Drone legs are 20 mm thin-walled tubes that lean 20° from upright, and each is tied to the payload tray by a split clamp. This part is the outer half. Take the tube's axis at the clamp's mid-height as datum. The inner half is 8 mm high and 33 mm wide; its flat face stands 0.1 mm inboard of the axis and has M2.5 threads 13.5 mm to either side. On a 3 g landing the leg pushes outward with 71 N. The tube must be gripped but not crushed, however hard the screws are turned. It stands in wet grass, and 1,200 are needed a year.

The risk here is the assembler's hex key, more than the 71 N, which is only 35 N a screw. So the cap limits its own grip. Its seat is bored to 20.1 mm and its face stands 0.1 mm outboard of the axis, which leaves a 0.2 mm gap between the halves. When the gap closes, the tube has been squeezed by 0.1 mm, and the ears take the rest of the pull.

It is milled from 6061 and anodised: outline first, then the seat, bored at 20°. The slanted bore comes nearer the outside at one edge, so the 13 mm back radius is set 1.2 mm outward, which keeps 2 mm of wall there. The ears are 6 mm thick, and 4.8 mm spot faces give the screw heads a flat seat beside the round back.

CAD program (CadQuery, mm):

```python
"""Tray cap."""

import math

import cadquery as cq

TUBE_PLAY = 0.1
M25_CLEAR = 2.7
SPLAY = 20
STRUT_D = 20
CLAMP_H, CLAMP_W, CLAMP_SCREW_Y, CLAMP_R = 8, 33, 13.5, 2
CLAMP_GAP = 0.2  # the ears land when the strut is squeezed by 0.1, and then take the rest of the screws' pull
CAP_R, CAP_AT, CAP_EAR, CAP_SPOT = 13, 1.2, 6, 4.8

ear_x = CAP_EAR + CLAMP_GAP / 2
ear_y = math.sqrt(CAP_R**2 - (ear_x - CAP_AT) ** 2)  # where the round cap meets the ears

cap = (
    cq.Workplane("XY")
    .moveTo(CLAMP_GAP / 2, -CLAMP_W / 2)
    .lineTo(ear_x, -CLAMP_W / 2)
    .lineTo(ear_x, -ear_y)
    .threePointArc((CAP_AT + CAP_R, 0), (ear_x, ear_y))
    .lineTo(ear_x, CLAMP_W / 2)
    .lineTo(CLAMP_GAP / 2, CLAMP_W / 2)
    .close()
    .extrude(CLAMP_H / 2, both=True)
    .edges("|Z")
    .filter(lambda e: e.Center().x > 1 and 1 < abs(e.Center().y) < CAP_R)
    .fillet(CLAMP_R)
)

strut = (
    cq.Workplane("XY")
    .cylinder(4 * CLAMP_H, (STRUT_D + TUBE_PLAY) / 2)
    .rotate((0, 0, 0), (0, 1, 0), -SPLAY)
)

result = (
    cap.cut(strut)
    .copyWorkplane(cq.Workplane("YZ", origin=(ear_x + CAP_R, 0, 0)))
    .pushPoints([(-CLAMP_SCREW_Y, 0), (CLAMP_SCREW_Y, 0)])
    .cboreHole(M25_CLEAR, CAP_SPOT, CAP_R)
)
```
